When a vacuum pump's rotor is braked, two resistors in its controller turn 193 W into heat for about half an hour. This sink must keep them from tripping a 110 °C thermostat, in air at 45 °C.

Axes: x back from the front, y right from centre as seen from behind, z up from the underside. The sink stands on a deck at z 26.7, held by M4 screws from below at (329, 20) and (387, 20). The resistors and thermostat sit on an upright face at y 25, all with M3: x 342 and 374 at z 50.5 and 89.5, and x 380 at z 39.

Just behind, at x 403, a fan with a 76 bore centred on y -5, z 66.5 draws 0.7 m³/min rearward. Stay within x 315 to 395, y -41 to 25, and below z 108. We build 1,500 controllers a year, with one sink in each.

Much surface in a short length is the problem. Thin fins close together solve it: 23 of them, 0.8 mm thick and 52 mm deep, at 3.2 mm pitch. Their two sides give 23 x 2 x 52 x 70 = 167,000 mm². The 2.4 mm gaps are 22 times as deep as wide, too much for ordinary extrusion, so the fins are skived from a 6063 bar. The piece is then sawn off, drilled and tapped.

The base stands on edge, 10 mm thick, 70 mm long and 76 mm high. Its bare face takes the resistors, and the fins reach sideways across the fan's bore, lying along the airflow. The thickness leaves 3 mm of metal on each side of the M4 holes in its lower edge and takes 6 mm of M3 thread in its face.

At an estimated 0.25 K/W the base rises 48 K, to 93 °C. The margin to the thermostat is 17 K, to be tested.

CAD program (CadQuery, mm):

```python
"""Brake sink."""

import cadquery as cq

SKIN = 1.5
STEEL = 1.2
PILLAR = 24
DECK_Z = SKIN + PILLAR
DECK_TOP = DECK_Z + STEEL
BRAKE_SINK, BRAKE_SINK_HEIGHT, BRAKE_FOOT_PITCH = (323, 393, 15, 25), 76, 58  # its base stands on edge; its fins lie across the fan's bore
BRAKE_FIN, BRAKE_FIN_PITCH, BRAKE_FIN_HEIGHT, BRAKE_FINS = 0.8, 3.2, 52, 23
RESISTORS, THERMOSTAT_AT = [(342, 70), (374, 70)], (380, 39)  # (x, z) on that base
RESISTOR_PITCH = 39
BRAKE_SINK_TOP = DECK_TOP + BRAKE_SINK_HEIGHT


def pair(at, pitch):
    return [(at[0] + side * pitch / 2, at[1]) for side in (-1, 1)]


def middle(outline):
    return (outline[0] + outline[1]) / 2, (outline[2] + outline[3]) / 2


def size(outline):
    return outline[1] - outline[0], outline[3] - outline[2]


RESISTOR_SCREWS = [(x, z + side * RESISTOR_PITCH / 2) for x, z in RESISTORS for side in (-1, 1)]
BRAKE_FEET = pair(middle(BRAKE_SINK), BRAKE_FOOT_PITCH)

base = (
    cq.Workplane("XY", origin=(0, 0, DECK_TOP))
    .center(*middle(BRAKE_SINK))
    .rect(*size(BRAKE_SINK))
    .extrude(BRAKE_SINK_HEIGHT)
)

fins_middle = BRAKE_SINK_TOP - BRAKE_FIN / 2 - BRAKE_FIN_PITCH * (BRAKE_FINS - 1) / 2
fins = (
    cq.Workplane("XZ", origin=(middle(BRAKE_SINK)[0], BRAKE_SINK[2], fins_middle))
    .rarray(1, BRAKE_FIN_PITCH, 1, BRAKE_FINS)
    .rect(size(BRAKE_SINK)[0], BRAKE_FIN)
    .extrude(BRAKE_FIN_HEIGHT)
)

foot_taps = (
    cq.Workplane("XY", origin=(0, 0, DECK_TOP))
    .pushPoints(BRAKE_FEET)
    .circle(4 / 2)
    .extrude(8)
)

# Taps in the bare face of the brake sink
face_taps = (
    cq.Workplane("XZ", origin=(0, BRAKE_SINK[3], 0))
    .pushPoints([*RESISTOR_SCREWS, THERMOSTAT_AT])
    .circle(3 / 2)
    .extrude(6)
)

result = base.union(fins).cut(foot_taps).cut(face_taps)
```
